Bottom plate of a sealed crawler hull; 60 a year. Datum: x from the middle, y from the rear, z from the plate's underside.

- Hull frame above, at z 11: 158 x 350, open over x ±68, y 11 to 339, corners 8.5. M3 threads at x 0, ±32.5, ±65 on y 4 and 346, and at x ±75 on y 62, 108, 145, 198, 250, 305. 3 mm dowels at (±75, 222).
- Side plates, 158 apart.
- Converter to be cooled, 72 x 74 round (0, 67): M3 at (±30, 35 and 99). Board posts: M3 at (±45, 35 and 99).
- Driver board: M3 at (±44, 304 and 332); hot strip 56 x 14 at y 318.
- Motor bracket: M4 at (±51, 218 and 238.5), 4 mm dowels at (±51, 228).
- Chain guide rods: M4 at (±51, 128 and 148), 7 deep.
- Chains, 7.8 wide at x ±61.65, on sprockets at y 36 and 276, lower edge at z 13.5, sagging up to 8 at mid-run.
- Sewage below, 3 m of water. Keep it light.

The floor must seal, cool two units and hold the motors in line. I mill it from 6061 plate and anodise it.

It is 11 mm thick, so that the M4 threads stay blind: their drill goes 9.2 mm deep and leaves 1.8 mm against the water. At 157.5 mm wide, with a 0.6 mm chamfer on top, it goes freely between the side plates.

A groove 2.7 x 1.5 mm round the opening takes a 2 mm cord. The screws are countersunk from below, so nothing catches on debris.

Pockets 8 mm deep save weight and leave 3 mm. Over the largest span, 88 x 100 mm, 0.03 MPa gives about 10 MPa. The plate stays solid under the converter and under the driver's hot strip, where heat must spread. Two long pockets, 11 mm wide, give the chains 10.5 mm to sag at mid-run. A chain that sags 8 mm there hangs 2.9 mm low at y 60 and 3.7 mm at y 244, with only 2.5 mm between it and the plate's top, so it would rub on the ends of pockets that stopped there, at the front by over 1 mm. Both pockets therefore run from y 48 to 264, where the chain hangs 1.5 mm low and clears the plate by 1 mm; their front ends open into the wide pocket there.

Dowel holes bring the motors back to their place after service.

The part in build123d (millimetres):

```python
"""Floor."""

from build123d import *

SIDES = (-1, 1)
Z = (0, 0, 1)
DOWN = (0, 0, -1)
PITCH = {2: 0.4, 3: 0.5, 4: 0.7, 5: 0.8, 6: 1.0, 8: 1.25, 10: 1.5, 16: 1.5, 27: 1.5}
CLEAR = {2: 2.4, 3: 3.4, 4: 4.5, 5: 5.5, 6: 6.6}
PRESS = 0.01
CORNER = 8.5  # deep milled pockets
DOWEL_D = 3
GROOVE = {2: (2.7, 1.5, 3.0), 1.5: (2.1, 1.15, 2.3)}  # cord: width, depth, distance from the opening
HULL_W = 158
HULL_L = 350
WALL = 11
FLOOR_T = 11
LID_W, LID_CHAMFER = HULL_W - 0.5, 0.6  # lids and floor go in freely between the side plates
INSIDE_X = HULL_W / 2 - WALL
BAY = (-INSIDE_X, WALL, INSIDE_X, HULL_L - WALL)
EDGE = 4
END_ROW = [32.5 * k for k in range(-2, 3)]
FLOOR_SCREWS = [(x, y) for y in (EDGE, HULL_L - EDGE) for x in END_ROW] + [(s * (HULL_W / 2 - EDGE), y) for s in SIDES for y in (62, 108, 145, 198, 250, 305)]
FLOOR_DOWELS = [(s * (HULL_W / 2 - EDGE), 222) for s in SIDES]  # they bring the motors back to the axles when the floor has been off
FLOOR_POCKETS, FLOOR_POCKET_DEPTH = [(-44, 108, 44, 208), (-66, 248, 66, 297), (-38, 299, 38, 310), (-38, 326, 38, 337), (-67.5, 48, -56.5, 264), (56.5, 48, 67.5, 264)], 8  # the long ones give the chains room to sag
REAR_Y = 36
WHEELBASE = 240
FRONT_Y = REAR_Y + WHEELBASE
MITRE_MOUNT = 30
MITRE_SHIM = 1
MOTOR_Y = 232
BRACKET_T = FRONT_Y - MITRE_MOUNT - MITRE_SHIM - MOTOR_Y
BRACKET_FOOT_X = 51
BRACKET_FOOT_L = 32
BRACKET_FRONT, BRACKET_MID = MOTOR_Y + BRACKET_T, MOTOR_Y + BRACKET_T / 2
BRACKET_SCREWS = [(s * BRACKET_FOOT_X, y) for s in SIDES for y in (BRACKET_MID, BRACKET_FRONT - BRACKET_FOOT_L + 5)]
BRACKET_DOWELS, BRACKET_DOWEL = [(s * BRACKET_FOOT_X, 228) for s in SIDES], (4, 16)
DECK_ROWS = (35, 99)
GUIDE_Y = 138
GUIDE_ROD_X = 51
GUIDE_ROD_PITCH = 20
GUIDE_ROD_GRIP = 7
GUIDE_RODS = [(s * GUIDE_ROD_X, GUIDE_Y + t * GUIDE_ROD_PITCH / 2) for s in SIDES for t in SIDES]
CONVERTER_SCREWS = [(s * 30, y) for s in SIDES for y in DECK_ROWS]
CONTROLLER_POSTS = [(s * 45, y) for s in SIDES for y in DECK_ROWS]
DRIVER_Y = 318
DRIVER_SCREWS = [(a * 44, b * 14) for a in SIDES for b in SIDES]


def facing(point, z, x=None):
    return Plane(origin=point, z_dir=z, x_dir=x).location


def spots(points, out):
    """Places for holes in a face that looks along out."""
    return Locations(*[facing(p, out) for p in points])


def drilled(d, depth):
    Cylinder(d / 2, depth, align=(Align.CENTER, Align.CENTER, Align.MAX), mode=Mode.SUBTRACT)


def coned(d, height):
    Cone(d / 2 - height, d / 2, height, align=(Align.CENTER, Align.CENTER, Align.MAX), mode=Mode.SUBTRACT)


def tapped(m, grip):
    """A blind thread for a screw that reaches grip deep."""
    drilled(m, grip + 1.6 * PITCH[m])
    drilled(round(m - PITCH[m], 1), grip + 3.2 * PITCH[m])


def sunk(m, depth):
    """A clearance hole for an ISO 10642 screw."""
    drilled(CLEAR[m], depth)
    coned(2.24 * m + 0.04, m)


def panel(box, radius, grow=0):
    """A rounded rectangle (u0, v0, u1, v1)."""
    u0, v0, u1, v1 = box
    with BuildSketch(mode=Mode.PRIVATE) as face:
        with Locations(((u0 + u1) / 2, (v0 + v1) / 2)):
            RectangleRounded(u1 - u0 + 2 * grow, v1 - v0 + 2 * grow, radius + grow)
    return face.sketch


def pocket(plane, box, radius, depth):
    extrude(plane * panel(box, radius), depth, dir=-plane.z_dir, mode=Mode.SUBTRACT)


def seal_groove(plane, box, cord):
    """The O-ring groove round an opening."""
    width, depth, away = GROOVE[cord]
    with BuildSketch(mode=Mode.PRIVATE) as track:
        add(panel(box, CORNER, away + width / 2))
        add(panel(box, CORNER, away - width / 2), mode=Mode.SUBTRACT)
    extrude(plane * track.sketch, depth, dir=-plane.z_dir, mode=Mode.SUBTRACT)


with BuildPart() as floor:
    Box(LID_W, HULL_L, FLOOR_T, align=(Align.CENTER, Align.MIN, Align.MIN))
    chamfer(floor.edges().group_by(Axis.Z)[-1], LID_CHAMFER)
    top = Plane.XY.offset(FLOOR_T)
    seal_groove(top, BAY, 2)
    for box in FLOOR_POCKETS:
        pocket(top, box, 5 if min(box[2] - box[0], box[3] - box[1]) < 20 else CORNER, FLOOR_POCKET_DEPTH)
    with spots([(x, y, 0) for x, y in FLOOR_SCREWS], DOWN):
        sunk(3, FLOOR_T)
    with spots([(x, y, FLOOR_T) for x, y in CONVERTER_SCREWS + CONTROLLER_POSTS + [(x, DRIVER_Y + y) for x, y in DRIVER_SCREWS]], Z):
        tapped(3, 6)
    with spots([(x, y, FLOOR_T) for x, y in BRACKET_SCREWS + GUIDE_RODS], Z):
        tapped(4, GUIDE_ROD_GRIP)
    with spots([(x, y, FLOOR_T) for x, y in FLOOR_DOWELS], Z):
        drilled(DOWEL_D - PRESS, 5.5)
    with spots([(x, y, FLOOR_T) for x, y in BRACKET_DOWELS], Z):
        drilled(BRACKET_DOWEL[0] - PRESS, 7.5)

result = floor.part
```
